Close the rear of an 80 mm servo motor and carry its encoder socket, sealed to IP67 at about 90 °C. Measure z rearward from the motor's rear face, x and y from the shaft axis.

That face has a round pilot, 73 mm across and 2.2 high, with a 1.5 mm O-ring round it, and M3 threads 7 deep at (21, 36.4) and every quarter turn. Follow the motor's outline: 80 square, corners recessed to flats 52 wide. Encoder parts fill 56 mm across up to z 10.5, and 50 mm across from there to z 14.6. Seven 0.6 mm wires circle them and must not pull on the socket's pins. You may go to z 31.

The socket, 22 x 10.2, sits on top at y 39.7, centred at x 7, z 13.3. It needs a 9 x 4.4 opening, with a flat round it for the socket's own gasket, and 1.6 mm forming screws bite at (x, z) = (-1.4, 15.9) and (15.4, 10.7). A name strip, 57 x 9.4 x 0.2, goes on the back. We need 200,000 a year.

The outline, socket seat and wire clip make this a moulding, in flame-retardant PBT-GF30 for the heat. It parts at the rim, and one slide from above forms the socket's flat, opening and screw holes.

The cover is 18.5 mm deep. Its 2.5 mm floor starts at z 16, 1.4 clear of the encoder parts. A 73.3 mm bore centres it on the pilot. The rebate for the O-ring is 1.15 deep, which squeezes the 1.5 mm cord by 23 %.

The screws sit in 8 mm bosses, outside the O-ring. Notches 4.7 deep sink their 3 mm heads 1.7 below the back. Pockets core out the corners, so that they do not sink as thick lumps.

Inside the floor, two small walls 1.8 mm apart guide the wires at radius 30. By themselves they do not grip: two rows of 0.6 mm wires take only 1.2 mm of the slot, so a pull would reach the pins. The seven wires are therefore bonded into the slot, over its full 3 mm length, with an epoxy paste good for 120 °C. This is done once the socket is screwed on, with the wires slack between its pins and the slot, and the paste sets before anyone handles their free ends. The wires' surface in the slot is 7 x π x 0.6 x 3 = 40 mm². With only half of it wetted, a bond of 0.5 MPa holds 10 N, while the whole cover, hanging from its wires, weighs 0.4 N. Epoxy does not hold on plain fluoropolymers, so the wires' designer is asked for insulation of PVC rated for 105 °C, or of etched fluoropolymer.

The strip lies in a recess 0.4 deep, which protects its edge except at the left end, where the recess runs out onto the side; four grooves continue the band to the other side.

The model, in CadQuery:

```python
"""Encoder cover."""

from math import cos, radians, sin, tan
import cadquery as cq

frame = 80
flat_w, recess_r, edge_r = 52, 7, 1.2  # the corners are recessed for the mounting screws
flange_t, housing_l, shield_t, body_l = 8, 73.5, 7, 107
screw_circle, screw_angle = 84, 60  # cover screws
mould_draft = 0.5
groove_depth = 1.15
loop_r, clip_slot, clip_wall, clip_w = 30, 1.8, 1.2, 3  # the wires pass at loop_r, between the two walls of the clip
cover_clip_angle = 45
cover_clip_h = 4.5
cover_wall, cover_back, cover_edge_r = 1.5, 2.5, 0.6  # walls
cover_bore, cover_floor_r, rebate_d, cover_boss_d, pad_size, pocket_gaps = 73.3, 1.2, 77.2, 8, (3.6, 4), (15, 8)
cover_notch_w, cover_notch_depth, cover_notch_r = 7, 4.7, 3
band_h, band_depth, band_wrap = 10, 0.4, 7
band_end, band_slant, band_land = 17, 3.6, 2
grooves, groove_h = 4, 1
signal_at = (7, 101.8)
signal_l = 22
signal_w = 10.2
signal_seat = 39.7
signal_insert_at = (-8.4, 1.4)
signal_screw_at = (-8.4, -2.6)
signal_window, window_depth, forming_pilot, forming_depth = (9, 4.4, 1), 5.5, 1.35, 4.2
shield_z = flange_t + housing_l
shield_back = shield_z + shield_t
cover_l = body_l - shield_back
clearance = {1.6: 1.8, 2: 2.4, 2.5: 2.9, 3: 3.4, 4: 4.5}


def slope(angle):
    return tan(radians(angle))


def polar(r, angle):
    return r * cos(radians(angle)), r * sin(radians(angle))


def circle_of(d, count, start):
    return [polar(d / 2, start + 360 * k / count) for k in range(count)]


def pinwheel(x, y):
    return [(x, y), (-y, x), (-x, -y), (y, -x)]


def both(x, y):
    return [(x, y), (-x, -y)]


body_screws = circle_of(screw_circle, 4, screw_angle)


def rounded_rect(w, h, r):
    return cq.Sketch().rect(w, h).vertices().fillet(r)


def body_outline(inset=0):
    """The motor's outline, which the cover follows: a square with recessed corners."""
    a, b = frame / 2 - inset, flat_w / 2 - inset
    edge = max(edge_r - inset, 0.8)
    recess = recess_r + inset
    arcs = [
        ((a, b - edge), (a - edge, b)),
        ((b + recess, b), (b, b + recess)),
        ((b, a - edge), (b - edge, a)),
    ]
    outline = cq.Workplane("XY").moveTo(a, edge - b)
    for k in range(4):
        for start, end in arcs:
            outline = outline.lineTo(*pinwheel(*start)[k]).tangentArcPoint(pinwheel(*end)[k], relative=False)
    return outline.close()


def screw_notches(z, height, grow=0):
    """The four screw notches of the cover, open to the side and to the corner recess."""
    x, y = (v - cover_notch_w / 2 - grow for v in body_screws[0])
    r = cover_notch_r + grow
    notch = (
        cq.Workplane("XY", origin=(0, 0, z))
        .moveTo(x, frame)
        .lineTo(x, y + r)
        .tangentArcPoint((x + r, y), relative=False)
        .lineTo(frame / 2 - recess_r, y)
        .lineTo(frame / 2 - recess_r, frame)
        .close()
        .extrude(height, taper=-2 * mould_draft)
    )
    pair = notch.union(notch.rotate((0, 0, 0), (0, 0, 1), 180))
    return pair.union(pair.rotate((0, 0, 0), (0, 0, 1), 90))


def cover_pockets():
    """What is cored out between the cover's round inner wall and its outside."""
    depth, seat = cover_l - cover_back, cover_l - cover_notch_depth
    sketch = (
        cq.Sketch()
        .face(body_outline(cover_wall).val())
        .circle(cover_bore / 2 + cover_wall, mode="s")
        .push(body_screws)
        .circle(cover_boss_d / 2, mode="s")
        .reset()
    )
    for turn in range(0, 180, 45):
        sketch = sketch.rect(2 * frame, pocket_gaps[turn % 2], angle=turn, mode="s")
    pockets = cq.Workplane("XY").placeSketch(sketch.clean()).extrude(depth, taper=1.5 * mould_draft)
    pockets = pockets.cut(screw_notches(seat - cover_wall, depth, cover_wall))
    under_socket = cq.Workplane("XY", origin=(frame / 4, frame / 2, depth / 2)).box(
        frame / 4 + cover_boss_d, frame / 5, depth, centered=(True, True, False)
    )
    return pockets.cut(under_socket)  # under the encoder socket


def cover_room():
    """The bore of the cover, with the rebate for its O-ring."""
    depth = cover_l - cover_back
    bore = cq.Solid.makeCone(cover_bore / 2, cover_bore / 2 - depth * slope(2 * mould_draft), depth)
    room = (
        cq.Workplane(obj=bore)
        .faces(">Z")
        .edges()
        .fillet(cover_floor_r)
        .union(cq.Workplane("XY").circle(rebate_d / 2).extrude(groove_depth))
        .union(cover_pockets())
    )
    # pad under the left screw of the encoder socket
    pad = (
        cq.Workplane("XY", origin=(signal_at[0] + signal_screw_at[0], cover_bore / 2, depth / 2))
        .placeSketch(rounded_rect(*pad_size, 0.8))
        .extrude(depth, taper=-2 * mould_draft)
    )
    # clip that guides the wires; adhesive in its slot takes their pull off the pins
    clip = cq.Workplane("XY")
    for side in (-1, 1):
        wall = (
            cq.Workplane("XY", origin=(loop_r + side * (clip_slot + clip_wall) / 2, 0, depth - cover_clip_h))
            .placeSketch(rounded_rect(clip_wall, clip_w, 0.5))
            .extrude(cover_clip_h, taper=-mould_draft)
        )
        clip = clip.add(wall)
    clip = clip.combine().rotate((0, 0, 0), (0, 0, 1), cover_clip_angle)
    return room.cut(pad).cut(clip)


def socket_seat(height):
    """The flat, the window and the pilot holes that take the encoder socket."""
    origin = (signal_at[0], signal_seat, signal_at[1] - shield_back)
    top = cq.Plane(origin=origin, xDir=(1, 0, 0), normal=(0, 1, 0))
    inward = cq.Vector(0, -1, 0)
    seat = (
        cq.Workplane(top)
        .center(0, -1)
        .placeSketch(rounded_rect(signal_l + 0.4, signal_w + 2.4, 1.2))
        .extrude(height)
    )
    window = (
        cq.Workplane("XZ", origin=origin)
        .placeSketch(rounded_rect(*signal_window))
        .extrude(window_depth, taper=mould_draft)
    )
    seat = seat.union(window)
    for at in both(*signal_screw_at):
        pilot = cq.Solid.makeCone(
            forming_pilot / 2, forming_pilot / 2 - 0.03, forming_depth, top.toWorldCoords(at), inward
        )
        seat = seat.union(cq.Workplane(obj=pilot))
    core_at = top.toWorldCoords(both(*signal_insert_at)[1])
    core = cq.Solid.makeCone(clearance[1.6] / 2 + 0.1, clearance[1.6] / 2, forming_depth, core_at, inward)
    return seat.union(cq.Workplane(obj=core))  # cores the thick corner


seat = cover_l - cover_notch_depth
cover = (
    body_outline()
    .extrude(cover_l, taper=mould_draft)
    .faces(">Z")
    .edges()
    .fillet(cover_edge_r)
    .cut(cover_room())
    .cut(screw_notches(seat, cover_notch_depth))
)
for x, y in body_screws:
    screw_hole = cq.Solid.makeCone(
        clearance[3] / 2 + seat * slope(mould_draft), clearance[3] / 2, seat, cq.Vector(x, y, 0)
    )
    cover = cover.cut(cq.Workplane(obj=screw_hole))

# label recess and four grooves; both run round onto the sides
label = (
    cq.Workplane("XY", origin=(0, 0, cover_l - band_wrap))
    .polyline(
        [
            (-frame, -band_h / 2),
            (band_end - band_slant / 2, -band_h / 2),
            (band_end + band_slant / 2, band_h / 2),
            (-frame, band_h / 2),
        ]
    )
    .close()
)
for k in range(grooves):
    y = (band_h - groove_h) * (k / (grooves - 1) - 0.5)
    start, lean = band_end + band_land + y * band_slant / band_h, groove_h / 2 * band_slant / band_h
    label = label.polyline(
        [
            (start - lean, y - groove_h / 2),
            (frame, y - groove_h / 2),
            (frame, y + groove_h / 2),
            (start + lean, y + groove_h / 2),
        ]
    ).close()
kept = (
    cq.Workplane("XY")
    .rect(frame - 2 * band_depth, frame - 2 * band_depth)
    .extrude(cover_l - band_depth, taper=mould_draft)
)
cover = cover.cut(label.extrude(band_wrap).cut(kept))
cover = cover.cut(socket_seat(1))

result = cover
```
